Removable floor of a rover's electronics box, one a year.

- Datum: box centreline, x left, y to the rear from the pivots of the rocker legs, midway between front and rear wheels.
- It closes the frame from below: 476 mm wide, y = -48 to 378. The frame's tubes, 19 mm wide, run at x = ±228.5 and across at y = -38.5, 165 and 368.5. Equipment must stand between them.
- To carry, in any arrangement: battery in a cradle, 228 × 102 mm with its strap feet, 2.5 kg; computer 110 × 110, 0.7 kg; power board 196 × 80, which stands 6 mm up; braking resistor 60 × 165, 200 W, which needs a heat sink; eight small units, each up to 74 × 62.
- Two cables leave downward near the front, through an M16 gland.
- The equipment is mounted on the bench, before the floor goes in, and wired afterwards from above.
- Jolts of 3 g, rain, mud. Water that gets in must run out.

It has to come out loaded, so I make it a single flat sheet that screws up against the frame: 5052-H32, 1.9 mm thick, laser-cut, with ten M3 screws along the tubes.

The middle tube makes two bays. Battery, computer and two fuse units fill the front one; power board, resistor and the other six units share the rear one. The battery is the worst load: 74 N at 3 g in the middle of a 203 mm span is 3.7 N m. Taken by a strip as wide as its cradle, that is about 27 MPa.

The units are screwed from below through 4.5 mm holes, so they lie flat on the metal and the resistor uses the sheet as its heat sink. The power board stands on six clinched standoffs, whose 4.2 mm holes are drilled and stay sharp.

Eight 5 mm drains lie near the edges of the bays. The gland's 16.2 mm hole is at x = 10, y = -12.

CAD program (FreeCAD, mm):

```python
"""Floor."""

import FreeCAD as App
import Part
from FreeCAD import Vector


def grid(xs, ys):
    return [(x, y) for x in xs for y in ys]


def both(size, centre=0):
    return (centre - size, centre + size)


def shifted(points, by):
    return [(x + by[0], y + by[1]) for x, y in points]


FLOOR_T = 1.9
CLEAR = {2: 2.4, 3: 3.4, 4: 4.5, 5: 5.5, 6: 6.6, 8: 9.0, 10: 10.5}
TUBE = 19.05
FRAME_X = 238
FRAME_FRONT = -48
FRAME_REAR = 378
RAIL_X = FRAME_X - TUBE / 2
FRONT_Y = FRAME_FRONT + TUBE / 2
REAR_Y = FRAME_REAR - TUBE / 2
FLOOR_TUBE_Y = 165
FLOOR_SCREWS_X = both(150)
FLOOR_SCREWS_Y = (40, 300)
FLOOR_HOLES = grid(both(RAIL_X), FLOOR_SCREWS_Y) + grid(FLOOR_SCREWS_X, (FRONT_Y, FLOOR_TUBE_Y, REAR_Y))
FLOOR_GLAND = (10, -12)
BATTERY_AT = (-95, 92)
STRAP_HOLES = grid(both(104), [0])
BOARD_AT = (-42, 235)
BOARD_HOLES = grid((-93, 0, 93), both(35))
COMPUTER_AT, CONTACTOR_AT, FUSE_AT, CONTROL_FUSE_AT, CONVERTER_AT, RECEIVER_AT = (85, 60), (-175, 225), (-130, 5), (-70, 5), (110, 225), (90, 315)
COMPUTER_HOLES, UNIT_HOLES = grid(both(45), both(40)), grid([0], both(25))
START_RELAY_AT, SERVO_CONTROLLER_AT, CHOPPER_AT, RESISTOR_AT = (-170, 305), (-60, 315), (10, 315), (185, 267)
UNITS_AT = (CONTACTOR_AT, FUSE_AT, CONTROL_FUSE_AT, CONVERTER_AT, RECEIVER_AT, START_RELAY_AT, SERVO_CONTROLLER_AT, CHOPPER_AT)
RESISTOR_HOLES = grid([0], both(75))
FLOOR_DRAIN_D, FLOOR_DRAINS = 5, grid(both(205), (-20, 148)) + grid(both(140), (182, 352))  # in the corners of the front bay, and along the front and rear edges of the rear one
UNIT_SCREWS = shifted(COMPUTER_HOLES, COMPUTER_AT) + [hole for centre in UNITS_AT for hole in shifted(UNIT_HOLES, centre)]


def pierced(spots, diameter):
    """Cylinders for round holes through the floor."""
    return [Part.makeCylinder(diameter / 2, FLOOR_T + 2, Vector(x, y, -1)) for x, y in spots]


def panel(xs, ys, radius):
    """A plate between two x and two y, with rounded corners."""
    plate = Part.makeBox(xs[1] - xs[0], ys[1] - ys[0], FLOOR_T, Vector(xs[0], ys[0], 0))
    corners = [e for e in plate.Edges if e.BoundBox.ZLength > FLOOR_T / 2]
    return plate.makeFillet(radius, corners)


floor = panel(both(FRAME_X - 0.3), (FRAME_FRONT, FRAME_REAR - 0.3), 2)
holes = pierced(FLOOR_HOLES, CLEAR[3])
holes += pierced([FLOOR_GLAND], 16.2)
holes += pierced(UNIT_SCREWS + shifted(STRAP_HOLES, BATTERY_AT) + shifted(RESISTOR_HOLES, RESISTOR_AT), CLEAR[4])
holes += pierced(FLOOR_DRAINS, FLOOR_DRAIN_D)
holes += pierced(shifted(BOARD_HOLES, BOARD_AT), 4.2)  # clinch standoffs

result = floor.cut(holes)
Part.show(result)
```
